On top of an orbital shaker this platform carries a microplate, 127.76 x 85.48 mm, or a 0.5 kg tube rack of the same footprint. It moves in a circle of 0.5 mm radius, at 3,000 rpm with a plate and 1,000 rpm with the rack; 600 are needed a year. From the centre of its top face, x to the right and y to the rear: a 13 x 5 mm drive bearing sits at the centre, and 9 x 4 mm crank bearings at (-37, -27), (-37, 27) and (50, 0). The cranks must be held from above while they are fitted. Two pins, 2.5 mm thick beside the labware and 3.5 mm in their holes, stand at (-51.5, -44) and (-65.1, -28). A sprung lever pivots under the platform at (40, 40), reaches round the rear right corner and sticks out at the right, at (66, 11), as a tab for the finger. The body's top lies 14.5 mm down. Its openings lie in a raised island of 117 x 70 mm, 12.5 mm down, whose rear right corner is cut off by 26 mm for the lever, and spills must stay out of them. Into the platform's hollow rise a counterweight, 18.7 mm in radius about the centre and 8.5 mm down, a sensor at (-28, 0), 8 mm down, and the lever's cam at (38, 16), 9.7 mm down. Two screws of the body, at (4, -45) and (-4, 45), are reached from above past the platform's long sides.

Shaking force grows with mass, so I take aluminium, about 136 x 94 x 14 mm, and hollow it from below to a 4 mm skin, which thins to 1.7 mm over the drive bearing. All four bearing seats and the lever's pivot are milled from below in one set-up, which keeps the bearings' axes parallel, so that the cranks run freely. Their spacing matters less: the cranks' lower seats float by 0.3 mm in the body, and are tightened while the drive is turned. The top follows in a second.

A 7 mm hole over each crank lets a tool hold it during fitting, and is plugged afterwards. The drive bearing is pressed in; the crank bearings' seats have 0.025 mm of play for bonding, so these small bearings keep their clearance.

Underneath, a skirt reaches 1.5 mm below the island's top, except where the lever passes, with at least 1.5 mm of gap. The orbit uses 0.5 mm of that. Liquid runs down outside the skirt and lands beside the island. The skirt ends 0.5 mm above the body, and so narrow a gap can draw some of it in, toward the island's 2 mm step. Whether the openings then stay dry is still to be tried with dyed buffer, at rest and shaking. The rear right corner is cut away for the lever's swing, and a wall there stops it when no labware is on. Black anodising finishes it, with the four bearing seats masked: a film of 0.01 to 0.02 mm would narrow them by as much, and spoil their fits.

The part in CadQuery (millimetres):

```python
"""Nest."""

import math
import cadquery as cq

BEVEL = 0.8
SCOOP_X = (-15, -3, 13.5)
SCOOP_Y = -39
ISLAND_L = 117
ISLAND_W = 70
SKIRT_GAP = 1.5
LEAD = 0.3
BORE_FIT = 0.01
BOND = 0.025
B686 = (6, 13, 5, 8.2)
B684 = (4, 9, 4, 5.6)
CRANK_BEARING_Z = -7.5
CRANKS = [(-37, -27), (-37, 27), (50, 0)]
CRANK_HIGH = -10.5
CRANK_HOLE = 7
NEST_L, NEST_W, NEST_R, NEST_H, NEST_SKIN = 135, 93, 6, 14, 4
NEST_STEP, NEST_SIDE, NEST_WINDOW = (38, -43.5), (65.5, -20), (57, (-11, 21.1), -6)  # the window's rear wall stops the open clamp
NEST_CORNER, JAW_NOTCH, NEST_RELIEF = [(46.5, 40.5), (60.5, 40.5), (70.5, 30.5)], (62.1, 23.5, -9), (34.5, 57, 27)  # the notch's wall stops the empty clamp 2.4 degrees past shut
NEST_ROOM = [(-29, -33, 3), (43.5, -33, 3), (43.5, 6.5, 6.5), (60, 6.5, 3), (60, 33, 3), (-29, 33, 3), (-29, 14, 3), (-56, 14, 3), (-56, -14, 3), (-29, -14, 3)]
NEST_SIDES = ((-40, 33), 35.5, -5)  # the long sides are sunk between the ends that carry the labware
PLATE_L, PLATE_W = 127.76, 85.48  # ANSI/SLAS 1-2004 microplate footprint
PIN_D = 2.5
PIN_SEAT = -10
PIN_SPIGOT = 3.5
NOTCH_W = 6
PIN_X, PIN_Y = (PLATE_L + PIN_D) / 2, (PLATE_W + PIN_D) / 2
NEST_PINS = [(-51.5, -PIN_Y), (-PIN_X, -28)]
PIN_NOTCHES = [((x, y), (x - 5, y) if x == -PIN_X else (x, y + math.copysign(5, y))) for x, y in NEST_PINS]
PIVOT = (40, 40)
PIVOT_Z = -6.15
BUSH = dict(bore=4.05, outside=5.5, long=6, flange=9.5, rim=0.75)
SPRING_XS = (-15, 48)
SPRING_Y = 27
CENTRE = [(0, 0)]


def both(half):
    return (-half, half)


def about(middle, size):
    return (middle - size / 2, middle + size / 2)


def slab(x, y, z, r=0):
    """A block between the limits x, y and z, with corners of radius r."""
    block = cq.Workplane("XY", origin=(min(x), min(y), z[0])).box(
        abs(x[1] - x[0]), abs(y[1] - y[0]), z[1] - z[0], centered=False
    )
    return block.edges("|Z").fillet(r) if r else block


def prism(corners, z):
    """A polygon of corners (x, y) or (x, y, radius), drawn from z[0] to z[1]."""
    body = (
        cq.Workplane("XY", origin=(0, 0, z[0]))
        .polyline([c[:2] for c in corners])
        .close()
        .extrude(z[1] - z[0])
    )
    for c in corners:
        if len(c) > 2:
            middle = (c[0], c[1], (z[0] + z[1]) / 2)
            body = body.edges(cq.selectors.NearestToPointSelector(middle)).fillet(c[2])
    return body


def rounds(spots, d, z):
    return cq.Workplane("XY", origin=(0, 0, z[0])).pushPoints(spots).circle(d / 2).extrude(z[1] - z[0])


def seats(spots, d, mouth, depth):
    """Seats with a lead-in."""
    tool = rounds(spots, d, (mouth, mouth + depth))
    for x, y in spots:
        lead = cq.Solid.makeCone(d / 2 + LEAD, d / 2 - LEAD, 2 * LEAD, cq.Vector(x, y, mouth))
        tool = tool.union(cq.Workplane(obj=lead))
    return tool


def bar(a, b, width, z):
    """A bar or slot with round ends about a and b."""
    angle = math.degrees(math.atan2(b[1] - a[1], b[0] - a[0]))
    return (
        cq.Workplane("XY", origin=(0, 0, z[0]))
        .pushPoints([((a[0] + b[0]) / 2, (a[1] + b[1]) / 2)])
        .slot2D(math.dist(a, b) + width, width, angle)
        .extrude(z[1] - z[0])
    )


def half_turn(corners):
    return [(-c[0], -c[1], *c[2:]) for c in corners]


through, edge, right = (-NEST_H, 0), NEST_W / 2, NEST_L / 2
recess = [(SCOOP_X[0] - 6, -edge - 5), (NEST_STEP[0] + 8, -edge - 5), (NEST_STEP[0], NEST_STEP[1], 4), (SCOOP_X[2] + 3, NEST_STEP[1], 1), (SCOOP_X[2], SCOOP_Y, 3), (SCOOP_X[1], SCOOP_Y, 8), (SCOOP_X[0] + 3, -edge, 8), (SCOOP_X[0] - 6, -edge)]
(window_x, window, window_z), (left, knee, side), (notch_x, notch_y, notch_z), (sunk_x, sunk_y, sunk_z) = NEST_WINDOW, NEST_CORNER, JAW_NOTCH, NEST_SIDES

nest = slab(both(right), both(edge), through, NEST_R).faces(">Z").edges().chamfer(BEVEL)
ears = (  # round the pins' spigots
    slab(both(right), both(edge), (-NEST_H, PIN_SEAT), NEST_R)
    .union(rounds(NEST_PINS, NOTCH_W, (-NEST_H, PIN_SEAT)))
    .edges("|Z")
    .filter(lambda e: min(math.dist(spot, (e.Center().x, e.Center().y)) for spot in NEST_PINS) < NOTCH_W)
    .fillet(3)
)
nest = nest.union(ears)
for corners in (recess, half_turn(recess)):
    nest = nest.cut(prism(corners, through))
nest = (
    nest
    .cut(prism([(*NEST_SIDE, 4), (NEST_SIDE[0] + 5, NEST_SIDE[1] - 8), (NEST_SIDE[0] + 5, edge), (NEST_SIDE[0], edge)], through))
    .cut(prism([(*left, 3), (*knee, 3), side, (side[0], edge + 5), (left[0], edge + 5)], through))  # where the clamp swings
    .cut(slab((notch_x, right + 5), (notch_y, edge), (notch_z, 0), 3))
    .cut(slab(about(0, ISLAND_L + 2 * SKIRT_GAP), about(0, ISLAND_W + 2 * SKIRT_GAP), (-NEST_H, CRANK_HIGH), 5 + SKIRT_GAP))
    .cut(prism(NEST_ROOM, (-NEST_H, -NEST_SKIN)))
    .union(rounds(CENTRE, 20, (CRANK_BEARING_Z, -NEST_SKIN)))
    .cut(slab((window_x, right + 5), window, (-NEST_H, window_z), 3))
    .cut(slab(NEST_RELIEF[:2], (NEST_RELIEF[2], edge + 5), (-NEST_H, notch_z)))
    .cut(rounds([PIVOT], BUSH["flange"] + 1.1, (-NEST_H, PIVOT_Z)))
    .cut(seats(CENTRE, B686[1] - BORE_FIT, CRANK_BEARING_Z, B686[2]))
    .cut(rounds(CENTRE, 10, (CRANK_BEARING_Z, CRANK_BEARING_Z + B686[2] + 0.8)))
    .cut(seats(CRANKS, B684[1] + BOND, CRANK_HIGH, B684[2]))
    .cut(rounds(CRANKS, CRANK_HOLE, through))
    .cut(rounds([PIVOT], 3, through))
    .cut(rounds([(SPRING_XS[0], SPRING_Y)], 2, (-NEST_SKIN, 0)))
)
for ends in PIN_NOTCHES:
    nest = nest.cut(bar(*ends, NOTCH_W, (PIN_SEAT, 0)))
nest = nest.cut(rounds(NEST_PINS, PIN_SPIGOT, (-NEST_H, PIN_SEAT)))
for s in (-1, 1):
    nest = nest.cut(slab(sunk_x, (s * sunk_y, s * (edge + 5)), (sunk_z, 0), 3))

result = nest
```
